Behind each calf, at two heights, a massage chair's legrest needs an inflatable pad that pushes the leg forward with at least 200 N at 40 kPa and goes soft again when vented; 8,000 are needed a year. It is sewn to the leather on the floor of a channel 148 mm wide, under two side pads that begin 26 mm above that floor, and may take 110 mm along the shin. Air comes through a hose of 4 mm bore at the middle of the edge nearest the knee, and the pad is pressed and released many times in every half-hour session, at room temperature under the user's clothes.

At 40 kPa, 200 N needs 5,000 mm² of flat face. I make the cell 80 mm along the shin and 100 mm across. Less the rounded edges, 68 × 88 mm bears, which gives 0.04 × 5,984 = 240 N.

It is 16 mm thick at rest, so it lies 10 mm below the side pads and doesn't jam them. Its 100 mm width can reach under them for the same reason.

Soft PVC, blow moulded with a 1 mm wall, gives a closed bag in one shot, with no rim welded all round to peel after many cycles. The corners have a 14 mm radius and the edges 6 mm, which spreads the flexing instead of creasing the wall at a corner.

The nipple is blown with the bag: 6 mm outside, 4 mm inside and 8 mm long, in the middle of the knee-side edge. It takes a barbed joint to the hose. Both faces are alike, so the cell can be fitted either way up.

The bag alone can't be sewn in: it has no margin outside its air space, and stitches through the 1 mm wall would make it leak. So each of the two edges that run along the shin has a solid tab at mid-thickness, 50 mm long, 18 mm wide and 2 mm thick, pinched from both walls in the same shot: 8 mm reaches down to the leather and 10 mm takes the stitches. The tabs are moulded flat; sewn down, they end 60 mm from the channel's middle, 14 mm short of its walls. Where a tab meets the bag the two walls are fused, and the air pulls at that seam each time the pad fills, so the first cells must be filled to 40 kPa and vented many times over, to see that it doesn't peel.

The model, in FreeCAD:

```python
"""Calf back cell. The origin is its middle, 8 mm above the channel's floor; x runs up the shin to the knee, y across, z toward the calf."""

import FreeCAD as App
import Part
from FreeCAD import Vector

CELL_WALL = 1
PAD_OUTLINE = 80, 100, 14  # along the shin, across, corner radius
PAD_DEPTH, PAD_EDGE = 8, 6
NIPPLE = Vector(40, 0, 0)
NIPPLE_D, NIPPLE_L = 6, 8
SEWING_TAB = 50, 18, 4  # along the shin, out from the bag, corner radius; drawn flat, as moulded


def rounded_slab(long, wide, depth, radius):
    """A slab with rounded corners about the origin, depth to each side of z = 0."""
    slab = Part.makeBox(long, wide, 2 * depth, Vector(-long / 2, -wide / 2, -depth))
    corners = [e for e in slab.Edges if abs(e.CenterOfMass.z) < 0.01]
    return slab.makeFillet(radius, corners)


def cushion(skin=0.0):
    """The pad's solid, skin below its outer face, mirrored about z = 0."""
    long, wide, r = PAD_OUTLINE
    depth = PAD_DEPTH - skin
    slab = rounded_slab(long - 2 * skin, wide - 2 * skin, depth, r - skin)
    levels = [e for e in slab.Edges if abs(e.CenterOfMass.z) > depth - 0.01]
    return slab.makeFillet(PAD_EDGE - skin, levels)


def cell_body(skin=0.0, longer=0.0):
    nipple = Part.makeCylinder(NIPPLE_D / 2 - skin, NIPPLE_L + 4 + longer, NIPPLE - Vector(4, 0, 0), Vector(1, 0, 0))
    return cushion(skin).fuse(nipple).removeSplitter()


# one strip makes both tabs; the air space is then cut out of its middle
long, wide, r = SEWING_TAB
strip = rounded_slab(long, PAD_OUTLINE[1] + 2 * wide, CELL_WALL, r)

bladder = cell_body().fuse(strip).removeSplitter()
bladder = bladder.cut(cell_body(CELL_WALL, 1)).removeSplitter()

result = bladder
Part.show(result)
```
